- Job: keeps a robot's cables out of the grease where they rise through its swing axis. It stands still in the base while the turret turns round it.
- Datum: the base's machined top face, z = 0, upward positive.
- Base: bore 100 H7 through a roof 33 mm thick.
- Swing reducer: round the tube it leaves a hollow of 134 mm up to z = 14, then one of 104 mm up to z = 191.
- Turret: a lip seal 100 × 130 × 12 sits at z = 220 to 232; the deck's top is at z = 243. The tube enters the turret and its seal from below.
- Inside: a plastic bush enters each mouth. The bushes have 80 mm bores.
- Motion: ±180° at 80° a second, in grease outside and dry inside.
- 400 a year.

The tube has to be a seal track, a press fit and a cable duct at once. I turn it from 42CrMo4 tube and grind only the seat and the track. A lip seal wants at least 45 HRC, about 420 HB, or the lip wears a groove and lets the grease out. Plain S355 would be cheaper, but it has less than 200 HB. So the track is induction-hardened to at least 45 HRC from z = 215 to 237, which covers the seal with 5 mm to spare at each end, and ground after that.

The bore is 88 mm, which leaves 4 mm for each bush's wall. The outside is 100 mm, so the wall is 6 mm and the gap to the reducer's hollow is 2 mm all round.

The lower 30 mm is 0.09 mm oversize for the H7 bore and holds by the fit alone. A collar of 110 × 4 mm lands on the base's face and sets the height.

The tube ends at z = 247, 4 mm above the deck, so anything spilled there doesn't run in. Its top tapers to 94.5 mm over the last 7.7 mm, which opens the seal's lip as the tube enters. The taper starts at z = 239, clear of the seal.

The model, in OpenSCAD:

```openscad
// Cable tube.

$fn = 240;

DRIVE_FIT = 0.09;
SWING_LENGTH = 155;  // hollow cycloidal reducer 50:1, 11 kN m
TUBE_D = 100;
TUBE_BORE = 88;
DECK = 88;
TUBE_ENDS = [-30, SWING_LENGTH + DECK + 4];
COLLAR_D = 110;
COLLAR_T = 4;
EDGE = 1;  // lead-in on every outer corner
SEAL_LESS = 5.5;  // the 20 degree lead-in of DIN 3760, on the diameter
SEAL_LEAD = 1.4 * SEAL_LESS;

// (diameter, z)
// 42CrMo4; the seal's track, z = 215 to 237, is induction-hardened to at least 45 HRC, then ground
outside = [
    [TUBE_D + DRIVE_FIT - 2 * EDGE, TUBE_ENDS[0]],
    [TUBE_D + DRIVE_FIT, TUBE_ENDS[0] + EDGE],
    [TUBE_D + DRIVE_FIT, 0],
    [COLLAR_D - 2 * EDGE, 0],
    [COLLAR_D, EDGE],
    [COLLAR_D, COLLAR_T - EDGE],
    [COLLAR_D - 2 * EDGE, COLLAR_T],
    [TUBE_D, COLLAR_T],
    [TUBE_D, TUBE_ENDS[1] - SEAL_LEAD],
    [TUBE_D - SEAL_LESS, TUBE_ENDS[1]]
];
bore = [
    [TUBE_BORE + 2 * EDGE, TUBE_ENDS[1]],
    [TUBE_BORE, TUBE_ENDS[1] - EDGE],
    [TUBE_BORE, TUBE_ENDS[0] + EDGE],
    [TUBE_BORE + 2 * EDGE, TUBE_ENDS[0]]
];

// Revolves the section (diameter, z) about the z axis.
module spin(points) {
    rotate_extrude()
        polygon([for (p = points) [p[0] / 2, p[1]]]);
}

spin(concat(outside, bore));
```
